- A red edging band for the closing tab of a wrist wrap; it also gives the fingers an edge to pull.
- Datum: middle of the tab's root line.
- The tab is 3 mm thick and 47 mm wide. Its sides run straight for 14 mm from the root and close in a half circle of 23.5 mm radius. It lies on a wrap of 28 mm radius.
- Hook tape under the tab, 42 mm wide, runs from 21.6 to 37.4 mm from the root. Its outer corners overhang the tab and must be backed and sewn.
- Peeling by hand, sweat, rinsing.
- The underside must lie flush with the tab's, or the hooks will not seat.
- One per wrap, 20 wraps a year.

Tape folded over the edge would add a layer under the tab and hold the hooks off. I cut a flat band instead, from red nylon-faced neoprene of the same 3 mm thickness, and sew it edge to edge with the tab. Both faces then run through without a step.

The hook tape's corners set the width. They lie 21 mm to the side and 23.4 mm beyond the centre of the tab's half circle, so 31.5 mm from that centre. An outer radius of 32 mm just covers them. With the tab's 23.5 mm inside, the band is 8.5 mm wide.

It keeps that width down both straight sides and ends square at the root, in line with the tab. The whole outline becomes 64 mm wide and 46 mm long. The part beyond the tape has no hooks, so fingers can get under it.

CAD program (CadQuery, mm):

```python
"""Tab binding. The origin lies on the wrap's axis, straight below the middle of the tab's root line, where the underside is at z = 28."""

import math
import cadquery as cq

LAMINATE = 3  # nylon-faced neoprene
CUFF_R = 28
TAB_FROM = 238
TAB_TO = 302
TAB_STRAIGHT = 14
TAB_EDGE = 8.5


def spaced(start, end, steps):
    return [start + (end - start) * k / steps for k in range(steps + 1)]


def wrap(flat, radius, thickness):
    """A flat outline laid round the x axis from the top toward +y; what lies at y < 0 stays straight."""
    middle = radius + thickness / 2

    def laid(p, lift):
        turn = max(p.y, 0) / middle
        return cq.Vector(p.x, (middle + lift) * math.sin(turn) + min(p.y, 0), (middle + lift) * math.cos(turn))

    box = flat.BoundingBox()
    ends = [cq.Vector(0, y) for y in (box.ymin - 1, 0, box.ymax / 2, box.ymax + 1)]
    under, over = [
        [(q.y, q.z) for q in (laid(p, lift) for p in ends)]
        for lift in (-thickness / 2, thickness / 2)
    ]
    sheet = (
        cq.Workplane("YZ", origin=(box.xmin - 1, 0, 0))
        .moveTo(*under[0])
        .lineTo(*under[1])
        .threePointArc(under[2], under[3])
        .lineTo(*over[3])
        .threePointArc(over[2], over[1])
        .lineTo(*over[0])
        .close()
        .extrude(box.xlen + 2)
    )

    walls = []
    for edge in flat.Edges():
        points = [edge.positionAt(t) for t in spaced(0, 1, 10)]
        low, high = [
            cq.Edge.makeSpline([laid(p, lift) for p in points], parameters=list(range(11)))
            for lift in (-thickness, thickness)
        ]
        walls.append(cq.Face.makeRuledSurface(low, high))
    knife = cq.Shell.makeShell(walls)
    return min(sheet.val().split(knife).Solids(), key=lambda s: s.Volume())


def tab_binding_flat():
    outer = (TAB_TO - TAB_FROM) / 2
    inner = outer - TAB_EDGE
    return (
        cq.Workplane("XY")
        .moveTo(-outer, 0)
        .lineTo(-outer, TAB_STRAIGHT)
        .threePointArc((0, TAB_STRAIGHT + outer), (outer, TAB_STRAIGHT))
        .lineTo(outer, 0)
        .lineTo(inner, 0)
        .lineTo(inner, TAB_STRAIGHT)
        .threePointArc((0, TAB_STRAIGHT + inner), (-inner, TAB_STRAIGHT))
        .lineTo(-inner, 0)
        .close()
        .val()
    )


# a cut band sewn to the edge in place of folded tape
band = wrap(tab_binding_flat(), CUFF_R, LAMINATE)

result = cq.Workplane(obj=band)
```
